Fixed base of a floor-mounted handling arm. Datum: turning axis and underside, x forward, mm.

- Bed: four M10 on a 172 square; 6 mm pins at (70, −88), (−70, 88).
- Turning gear: Ø142, twelve M5 on Ø132, hangs under a seat at z 134; its Ø112 hub rises through.
- Turret, Ø198, turns from z 174. Its Ø190 × 7 seal sits in our top face, z 173. Its six screws, radius 83 at −5, 33, 120, 175, 230, 317°, are driven from below.
- Motor plate: M6 at (−62, ±52), z 103. Cable plate: M4 at (±12, −79), z 112. Earth: M4 at (−22, 77), z 112.
- Connector plate at x −149: M4 at y ±62, z 16.5, 76, 133; y ±25, z 150.
- Bottom cover: eight M4 on Ø195, coated with a locking compound that also seals their threads.
- Stop pin: Ø12 × 40 at (−108.5, 0), top z 177.

Loads: 430 N m tilt, 297 N m turning. Coolant, IP67. 5,000 yearly. Boring heads stop at 100 mm.

The base must carry 430 N m of tilt and enclose motor, cables and connectors. I cast it in A356 in a gravity die. The room inside is 190 mm wide behind a 180 mm mouth, so a sand core forms it.

The barrel is Ø198 like the turret, which leaves 4 mm outside the seal; the other walls are 4 mm too. A deck, 9 mm thick over the gear's seat, carries the gear, whose screws come down from above. Six 12 mm holes in the deck let a driver reach the turret's screws.

The Ø142 seat is beyond our boring heads, so it is finished with an end mill on a circular path. It is only 3 mm deep and ends at a shoulder, which leaves a hone no room to run out. The 18 mm foot is relieved by 5 mm and stands on its four corners, which makes room for the bottom cover. Two of the cover's screw holes, at (−90, ±37), are drilled 10.1 mm deep and break through the box's floor, 9.8 mm thick there, so the compound on their screws has to seal them.

A box at the rear takes the connector plate. Its screw bosses are only Ø8.5 behind Ø12 gasket lands, so they freeze with the wall. Motor and cable posts hang from the deck.

CAD program (FreeCAD, mm):

```python
"""Base."""

import math

import FreeCAD as App
import Part
from FreeCAD import Vector

POSE = {"J1": -5}
X, Y, Z = Vector(1, 0, 0), Vector(0, 1, 0), Vector(0, 0, 1)
WALL = 4
DRAFT = math.tan(math.radians(1.2))
STOCK = 1.5  # on cast faces that are machined
LEAD_IN = 0.5
MARK = (2, 1.2)  # a drilled witness dot. Two face each other across each joint at its zero, and tell the encoder's right turn after a battery, belt or motor change
PITCH = {4: 0.7, 6: 1}
CLEAR = {5: 5.5, 10: 11}
HEAD = {5: 8.5}  # ISO 4762
REDUCER = {"J1": {"ring_d": 142, "ring_bolts": (132, 12, 5), "hub_d": 112}}
SEAL = {"J1": (180, 190, 7)}
FOOT, FOOT_T, FOOT_CORNER, FOOT_BOLTS = 200, 18, 13, 172
FOOT_RELIEF, FOOT_PAD, FOOT_BLEND = 5, 50, 6  # the foot stands on its four corners
BARREL_R = 99
BASE_TOP = 173
BOX_X, BOX_HALF, BOX_BOTTOM, BOX_TOP, BOX_CHAMFER = -149, 68, 10, 156, 19
FOOT_DOWELS, FOOT_DOWEL_D = [(70, -88), (-70, 88)], 6  # H7, for pins in the bed
MARK_PAD = (16, 1)  # width and height of the strip up the barrel and of the pad on the turret, which carry the J1 marks
STOP_R, STOP_PIN, STOP_CAP, STOP_TOP, STOP_BOSS = 108.5, (12, 40), (16, 20), 177, 20
DECK_SEAT, DECK_GRIP, DECK_TOP, BASE_MOUTH_R = 134, 8, 143, 90
J1_POST_Z, J1_POST_D, J1_POSTS = 103, 14, [(-62, -52), (-62, 52)]
POST_Z, POST_D, TIE_POSTS, EARTH_POST = 112, 9.5, [(79, -12), (79, 12)], (-22, 77)  # they hang from the deck too; the tie plate's are in its own frame
TIE_AT = App.Rotation(Z, -90)
REAR_SCREWS = [(s * y, z) for s in (-1, 1) for y, z in ((62, 16.5), (62, 76), (62, 133), (25, 150))]  # y and z
BOTTOM_BOLTS = (195, 8, 4)
FLOOR_BOLT_R = 83
FLOOR_BOLT_ANGLES = (0, 38, 125, 180, 235, 322)


def slab(points, way):
    """A polygon drawn along way."""
    points = [Vector(*p) for p in points]
    return Part.Face(Part.makePolygon(points + points[:1])).extrude(way)


def rounded(points, radius):
    """The face of a polygon, with its corners rounded except those at y = 0."""
    points = [Vector(*p) for p in points]
    corners, arcs = [], []
    for before, p, after in zip(points[-1:] + points[:-1], points, points[1:] + points[:1]):
        if abs(p.y) < 1:
            corners.append((p, p))
            arcs.append(None)
            continue
        u, v = (before - p).normalize(), (after - p).normalize()
        half = u.getAngle(v) / 2
        start, end = p + u * (radius / math.tan(half)), p + v * (radius / math.tan(half))
        middle = p + (u + v).normalize() * (radius / math.sin(half) - radius)
        corners.append((start, end))
        arcs.append(Part.Arc(start, middle, end).toShape())
    edges = []
    for arc, corner, following in zip(arcs, corners, corners[1:] + corners[:1]):
        if arc:
            edges.append(arc)
        edges.append(Part.LineSegment(corner[1], following[0]).toShape())
    return Part.Face(Part.Wire(edges))


def rod(at, way, d, length):
    return Part.makeCylinder(d / 2, length, Vector(*at), way)


def spun(profile, at=(0, 0, 0), way=Z):
    """A closed profile of (diameter, height) revolved about way."""
    points = [Vector(p[0] / 2, 0, p[1]) for p, q in zip(profile, profile[-1:] + profile) if p != q]
    solid = Part.Face(Part.makePolygon(points + points[:1])).revolve(Vector(0, 0, 0), Z, 360)
    return solid.transformed(App.Placement(Vector(*at), App.Rotation(Z, way)).toMatrix())


def circle_of(bolts, z):
    """The points of a bolt circle (diameter, count, thread) round the z axis, starting half a pitch from +x."""
    d, count, _ = bolts
    turns = [math.tau * (k + 0.5) / count for k in range(count)]
    return [(d / 2 * math.cos(t), d / 2 * math.sin(t), z) for t in turns]


def holes(points, way, d, depth, kind="drilled", counter=None):
    """What a list of holes takes away. They are drilled, reamed or tapped; counter is a counterbore's diameter and depth."""
    drill, deepest = d, depth
    if kind == "tapped":
        drill, deepest = round(d - PITCH[d], 2), depth + 3 * PITCH[d]
    wide, deep = counter or (d, 0)
    profile = [(0, 0), (wide, 0), (wide, deep), (d, deep), (d, depth), (drill, depth), (drill, deepest), (0, deepest + 0.18 * drill)]
    return [spun(profile, point, way) for point in points]


def bore(at, way, steps):
    """What a stepped bore takes away. Steps are (diameter, depth), widest first, each with a chamfer at its mouth."""
    profile, top = [(0, 0)], 0
    for d, depth in steps:
        profile += [(d + 2 * LEAD_IN, top), (d, top + LEAD_IN), (d, depth)]
        top = depth
    return [spun(profile + [(0, top)], at, way)]


FOOT_HOLES = [(i * FOOT_BOLTS / 2, j * FOOT_BOLTS / 2) for i in (-1, 1) for j in (-1, 1)]
FOOT_SEAT, STOP_SEAT = FOOT_T - 3, STOP_TOP + 1 - STOP_CAP[1]
REAR_LAND, REAR_BOSS = 12, 8.5  # the gasket's land round each screw of the rear plate; the boss behind it is slim, so that it freezes with the wall
SMALL_POSTS = [*(tuple(TIE_AT.multVec(Vector(x, y, 0)))[:2] for x, y in TIE_POSTS), EARTH_POST]
DRIVER_TURNS = [math.radians(a + POSE["J1"]) for a in FLOOR_BOLT_ANGLES]
BASE_FEATURES = {
    "J1 reducer seat": bore((0, 0, DECK_SEAT - 3), Z, ((REDUCER["J1"]["ring_d"], 3), (REDUCER["J1"]["hub_d"] + 2, 13))),
    "motor plate screws": holes([(x, y, J1_POST_Z) for x, y in J1_POSTS], Z, 6, 14, "tapped"),
    "tie plate and earth screws": holes([(x, y, POST_Z) for x, y in SMALL_POSTS], Z, 4, 9, "tapped"),
    "bottom plate screws": holes(circle_of(BOTTOM_BOLTS, FOOT_RELIEF), Z, 4, 8, "tapped"),
    "foot bolts": holes([(x, y, 0) for x, y in FOOT_HOLES], Z, CLEAR[10], FOOT_T + 1),
    "foot dowels": holes([(x, y, 0) for x, y in FOOT_DOWELS], Z, FOOT_DOWEL_D, FOOT_T + 2, "reamed"),
    "J1 seal seat": bore((0, 0, BASE_TOP), -Z, (SEAL["J1"][1:],)),
    "J1 reducer screws": holes(circle_of(REDUCER["J1"]["ring_bolts"], DECK_TOP), -Z, CLEAR[5], DECK_TOP - DECK_SEAT + 1, counter=(HEAD[5] + 1, DECK_TOP - DECK_SEAT - DECK_GRIP)),
    "stop pin": holes([(-STOP_R, 0, STOP_SEAT)], -Z, STOP_PIN[0], STOP_SEAT - STOP_TOP + STOP_PIN[1], "reamed"),
    "driver holes": holes([(FLOOR_BOLT_R * math.cos(t), FLOOR_BOLT_R * math.sin(t), DECK_TOP) for t in DRIVER_TURNS], -Z, 12, 8),
    "rear plate screws": holes([(BOX_X, y, z) for y, z in REAR_SCREWS], X, 4, 10, "tapped"),
    "J1 mark": holes([(0, -BARREL_R - MARK_PAD[1] - 0.5, BASE_TOP - 4)], Y, *MARK),
}


def mark_pad(low, high):
    half, y = MARK_PAD[0] / 2, -BARREL_R - MARK_PAD[1]
    return slab([(-half, y, low), (half, y, low), (half + 3, y + 3, low), (-half - 3, y + 3, low)], Z * (high - low))


def box_section(x, inset=0):
    """The corners of the connector box, seen from behind."""
    half, low, top = BOX_HALF - inset, BOX_BOTTOM + inset, BOX_TOP - inset
    corner = BOX_CHAMFER - 0.6 * inset
    side = [(half, low + half * DRAFT), (half, top - corner), (half - corner, top - half * DRAFT)]
    return [(x, y, z) for y, z in [(0, low), *side, (0, top), *((-y, z) for y, z in side[::-1])]]


def box_body(x0, x1, inset=0):
    return rounded(box_section(x0, inset), 6 - 0.7 * inset).extrude(X * (x1 - x0))


def outside_form():
    """The outside of the base as cast."""
    half = FOOT / 2
    outline = rounded([(s * (half + (half - abs(y)) * DRAFT), s * y, -STOCK) for s in (1, -1) for y in (-half, 0, half)], FOOT_CORNER)
    slope = [(-120, y, FOOT_T + (half / 2 - abs(y)) * DRAFT) for y in (-110, 0, 110)]
    foot = outline.extrude(Z * (FOOT_T + 10)).cut(slab([*slope, (-120, 110, 40), (-120, -110, 40)], X * 240))

    blend = rod((0, 0, FOOT_T - 2), Z, 2 * (BARREL_R + FOOT_BLEND), FOOT_BLEND + 2)
    blend = blend.cut(Part.makeTorus(BARREL_R + FOOT_BLEND - 0.1, FOOT_BLEND, Vector(0, 0, FOOT_T + FOOT_BLEND - 1.5), Z))
    blend = blend.common(outline.extrude(Z * (2 * FOOT_T)))

    barrel = rod((0, 0, 4), Z, 2 * BARREL_R, BASE_TOP + STOCK - 4)
    barrel = barrel.fuse(box_body(BOX_X - STOCK, -50)).removeSplitter()
    on_barrel = [e for e in barrel.Edges if all(abs(math.hypot(p.x, p.y) - BARREL_R) < 0.01 and p.x < -60 and BOX_BOTTOM - 1 < p.z < BOX_TOP + 1 for p in e.discretize(3))]
    barrel = barrel.makeFillet(3, on_barrel)

    outside = foot.fuse(blend).removeSplitter()
    outside = outside.fuse(barrel).removeSplitter()
    outside = outside.fuse(rod((-STOP_R, 0, STOP_SEAT), -Z, STOP_BOSS, 4)).removeSplitter()
    return outside.fuse(mark_pad(FOOT_T - 4, BASE_TOP + STOCK)).removeSplitter()


def core_form():
    """The sand core with its prints."""
    inner_r, seat_d, hub_d = BARREL_R - WALL, REDUCER["J1"]["ring_d"] + 11, REDUCER["J1"]["hub_d"]
    core = spun([(0, -25), (2 * BASE_MOUTH_R, -25), (2 * BASE_MOUTH_R, 14), (2 * inner_r, 22), (2 * inner_r, DECK_TOP - 9), (2 * inner_r - 6, DECK_TOP - 6),
                 (seat_d, DECK_TOP - 6), (seat_d, DECK_SEAT - 3), (hub_d - 2, DECK_SEAT - 3), (hub_d - 2, DECK_TOP),
                 (2 * inner_r - 6, DECK_TOP), (2 * inner_r, DECK_TOP + 3), (2 * inner_r, 158), (2 * inner_r - 5, 163), (2 * inner_r - 5, BASE_TOP + 25), (0, BASE_TOP + 25)])
    core = core.fuse(box_body(BOX_X - 25, -55, WALL).cut(rod((0, 0, DECK_TOP - 9), Z, 2 * BARREL_R, 30))).removeSplitter()
    core = core.cut(rod((-STOP_R, 0, STOP_SEAT), -Z, STOP_BOSS, STOP_SEAT - STOP_TOP + STOP_PIN[1] + 6))
    core = core.cut([rod((x, y, J1_POST_Z - STOCK), Z, J1_POST_D, DECK_TOP - 3 - J1_POST_Z) for x, y in J1_POSTS])
    core = core.cut([rod((x, y, POST_Z - STOCK), Z, POST_D, DECK_TOP - 3 - POST_Z) for x, y in SMALL_POSTS])
    rear_boss = [(0, -STOCK), (REAR_LAND, -STOCK), (REAR_LAND, 1.5), (REAR_BOSS, 3.5), (REAR_BOSS, 14.5), (0, 14.5)]
    return core.cut([spun(rear_boss, (BOX_X, y, z), X) for y, z in REAR_SCREWS])


base = outside_form().cut(core_form())
base = base.common(Part.makeBox(300, 300, BASE_TOP, Vector(BOX_X, -150, 0)))
relief = FOOT - FOOT_PAD
base = base.cut(slab([(relief, 0, 0), (0, relief, 0), (-relief, 0, 0), (0, -relief, 0)], Z * FOOT_RELIEF))
base = base.cut([rod((x, y, J1_POST_Z), -Z, J1_POST_D + 2, 3) for x, y in J1_POSTS])
base = base.cut([rod((x, y, POST_Z), -Z, 13, 3) for x, y in SMALL_POSTS])
base = base.cut([rod((x, y, FOOT_SEAT), Z, 22, 6) for x, y in FOOT_HOLES])
for feature in BASE_FEATURES.values():
    base = base.cut(feature)

result = base.removeSplitter()
Part.show(result)
```
